Each of a drone's four arms starts with a fixed inner piece that links the body to a folding joint. Measure everything along the arm from the craft's centre.

Two body clamps, bored 35 and 10 wide, hold it at 96 and 148. At 96 a 4 mm dowel enters it from above and another from below; at full thrust each, with the clamp's grip, passes 1,650 N along the arm. The joint's socket, bored 35.2, runs from 273 to a floor at 323, with a 3.2 mm rivet on each side at 289, level with the axis. The rotor pushes up with 150 N at 650.

A power plug of 20.8 x 10 must pass through the piece at assembly. Once plugged in, its back lies at 73, and its lead needs room to bend into the piece. Spray mist is always about. Yearly need: 1,200.

A plain tube does this job: the clamps and socket want a round 35, and the plug wants a clear way through. I use 35 x 1.5 in 6061-T6, sawn and drilled. The 32 bore passes the plug's 23 mm diagonal.

Bending peaks at the outer face of the second clamp: 150 N x 497 mm = 75 N m. With a section modulus of 1,268 mm³ that is 59 MPa, against a yield of about 275.

The tube is 239 long, from 84 to the socket's floor at 323. It passes the inner clamp by 7 and leaves 11 for the lead behind the plug. The 3.3 rivet holes lie on the level neutral axis, 34 from the outer end. The upright 4.1 dowel holes are at the inner clamp, inboard of the worst bending. Without the clamps' grip, 1,650 N would press 275 MPa there: to be tested. Anodising protects it.

The model, in CadQuery:

```python
"""Stub. The origin is the middle of its outer end, 323 from the craft's centre; z runs in toward the centre, and x is up."""

import cadquery as cq

FOLD_R = 335
TUBE_D, TUBE_WALL = 35, 1.5
CLAMP_R = (96, 148)
DOWEL_D = 4
FLANGE_L = 12
RIVET_X = (-46, 27)
RIVET_HOLE = 3.3
STUB_START = 84


def tube(d, bore, length):
    return cq.Workplane("XY").circle(d / 2).circle(bore / 2).extrude(length)


STUB_L = FOLD_R - FLANGE_L - STUB_START
STUB_RIVET = -RIVET_X[0] - FLANGE_L
STUB_DOWEL = FOLD_R - FLANGE_L - CLAMP_R[0]
DOWEL_HOLE = DOWEL_D + 0.1
length = STUB_L
rivet = STUB_RIVET
pin = STUB_DOWEL
pin_d = DOWEL_HOLE

rivet_hole = (
    cq.Workplane("XZ", origin=(0, 0, rivet))
    .circle(RIVET_HOLE / 2)
    .extrude(TUBE_D, both=True)
)
pin_hole = (
    cq.Workplane("YZ", origin=(0, 0, pin))
    .circle(pin_d / 2)
    .extrude(TUBE_D, both=True)
)

result = tube(TUBE_D, TUBE_D - 2 * TUBE_WALL, length).cut(rivet_hole).cut(pin_hole)
```
